When an index finger's middle joint bends, a rocker should pull the end joint along with it. You design the link between them.

Take the fingertip shell's pin as datum; the rocker's pin is 26.9 mm away. Both pins are 2.5 mm. The fingertip shell holds its pin fast in a fork with a 6.2 mm gap. The rocker is 2.66 mm thick, on the centre plane, and has its own bush; its pin must not turn in your link. The rocker swings about 90° against the finger, and its body reaches along your link. It hangs in a second fork, on the finger's middle shell, whose gap is also 6.2 mm; your link's end and the pin in it swing between those cheeks.

The force is 40 N at most, push or pull. At full bend the line between the pins passes 9.5 mm from the end joint's axis, and the gloved joint fills a radius of 9 mm round that axis. Expect sweat and a little grease. Twenty a year are enough.

A straight bar can't pass the bent finger: 4.6 mm high on a line 9.5 mm away, its edge would lie 7.2 mm from the joint, inside the 9 mm the glove needs. I bow the link outwards by 3.8 mm, which puts that edge at about 11 mm.

It is 6 mm wide, for 0.1 mm on each side in the fingertip's fork and in the middle shell's. The other half is slotted 3 mm wide to take the rocker, with 12.5 mm of slot behind the pin for its swing. The hole at the fingertip runs on its pin at 2.53 mm. The forked end grips its pin at 2.48 mm, countersunk so the head is flush.

The weakest section is the slotted one near the crest: two cheeks of 1.5 x 4.6 mm. With 40 N at 3.8 mm they see about 17 MPa. Titanium is chosen for bare use in sweat. The outline, holes and fork are milled in one set-up.

CAD program (build123d, mm):

```python
"""Index end link."""

import math
from build123d import *

PIN_D = 2.5
PRESS, RUN = 0.02, 0.03  # a hole that grips a pin is reamed this much under, one that runs on it this much over
PIN_RUN = PIN_D + RUN
FLUSH_HEAD, FLUSH_LAND = 0.6, 0.1  # a flush pin's countersunk head is this much wider than its shank, and stops the press
FINGERS = {  # y of the module, lengths of the proximal and middle shells, knuckle angle as drawn
    "Index": dict(y=0, proximal=39, middle=30, bend=0),
    "Middle": dict(y=39, proximal=42, middle=33, bend=10),
}
WALL = 1.5
LINK_W = 6
SLOT_W = 3
POST = (-19.5, 24)  # from the middle joint
ROCKER_TAIL = (7, -7)
DISTAL_PIN = (-9, 12.5)
END_LINK_H, END_LINK_RISE, END_LINK_SLOT = 4.6, 3.8, 12.5


def belt(*circles):
    """The outline that runs anticlockwise round circles (x, y, r); a negative r is a hollow, none a corner."""
    circles = [(*c, 0)[:3] for c in circles]
    runs = []
    for (ax, ay, ar), (bx, by, br) in zip(circles, circles[1:] + circles[:1]):
        way = math.atan2(by - ay, bx - ax) - math.asin((br - ar) / math.hypot(bx - ax, by - ay))
        out = Vector(math.sin(way), -math.cos(way))
        runs.append((Vector(ax, ay) + out * ar, Vector(bx, by) + out * br, Vector(math.cos(way), math.sin(way))))
    with BuildSketch() as outline:
        with BuildLine():
            for (start, end, way), (onward, _, _) in zip(runs, runs[1:] + runs[:1]):
                Line(start, end)
                if (onward - end).length > 1e-6:
                    TangentArc(end, onward, tangent=way)
        make_face()
    return outline.sketch


def rounded(*corners):
    """An anticlockwise polygon whose corners (x, y, r) are rounded."""
    spots, circles = [Vector(*c[:2]) for c in corners], []
    for k, corner in enumerate(corners):
        come, go = (spots[k] - spots[k - 1]).normalized(), (spots[(k + 1) % len(spots)] - spots[k]).normalized()
        turn, r = math.atan2(come.cross(go).Z, come.dot(go)), (*corner, 0)[2]
        centre = spots[k] + (go - come).normalized() * (r / math.cos(turn / 2))
        circles.append((centre.X, centre.Y, math.copysign(r, turn)))
    return belt(*circles)


def box(u0, u1, v0, v1, r=0):
    return rounded((u0, v0, r), (u1, v0, r), (u1, v1, r), (u0, v1, r))


def bow(chord, rise, height, end_d):
    """A curved link from the origin to (chord, 0), with round ends."""
    def flank(side):  # the arc that touches both ends
        crest, r = rise + side * height / 2, side * end_d / 2
        centre = ((crest - r) ** 2 - chord ** 2 / 4) / (2 * (crest - r))
        out = Vector(-chord / 2, -centre).normalized() * r
        return (out.X, out.Y), (chord / 2, crest), (chord - out.X, out.Y)

    back, belly = flank(1), flank(-1)
    with BuildSketch() as outline:
        with BuildLine():
            ThreePointArc(*back)
            ThreePointArc(*belly)
            ThreePointArc(back[0], (-end_d / 2, 0), belly[0])
            ThreePointArc(back[2], (chord + end_d / 2, 0), belly[2])
        make_face()
    return outline.sketch


def across(side_view, y0, y1=None, mode=Mode.ADD):
    """Extrudes an (x, z) outline from y0 to y1, or y0 wide about the middle."""
    y0, y1 = (-y0 / 2, y0 / 2) if y1 is None else sorted((y0, y1))
    extrude(Plane.XZ.offset(-y0) * side_view, amount=y1 - y0, dir=(0, 1, 0), mode=mode)


Y = Vector(0, 1, 0)
FROM_MOUTH = (Align.CENTER, Align.CENTER, Align.MIN)


def hole(at, way, d, depth, mouth=0):
    """A hole from a face; mouth is the diameter of a 90 degree countersink."""
    with Locations(Plane(at, z_dir=way)):
        Cylinder(d / 2, depth, align=FROM_MOUTH, mode=Mode.SUBTRACT)
        if mouth:
            Cone(mouth / 2, d / 2, (mouth - d) / 2, align=FROM_MOUTH, mode=Mode.SUBTRACT)


def cross_hole(x, z, d, width=40):
    hole((x, -width / 2, z), Y, d, width)


def flush_seat(x, z, d, *faces):
    """A hole that grips flush pins of diameter d, countersunk in the faces at these y."""
    cross_hole(x, z, d - PRESS)
    for y in faces:
        hole((x, y, z), -math.copysign(1, y) * Y, d - PRESS, WALL, mouth=d + FLUSH_HEAD + 2 * FLUSH_LAND)


def end_link_chord(length):
    return math.dist((DISTAL_PIN[0] - length, DISTAL_PIN[1]), (POST[0] + ROCKER_TAIL[0], POST[1] + ROCKER_TAIL[1]))


length = FINGERS["Index"]["middle"]

chord = end_link_chord(length)
with BuildPart() as link:
    across(bow(chord, END_LINK_RISE, END_LINK_H, END_LINK_H + 0.2), LINK_W)
    across(box(chord - END_LINK_SLOT, 2 * chord, -10, 10), SLOT_W, mode=Mode.SUBTRACT)
    cross_hole(0, 0, PIN_RUN)
    flush_seat(chord, 0, PIN_D, -LINK_W / 2)

result = link.part
```
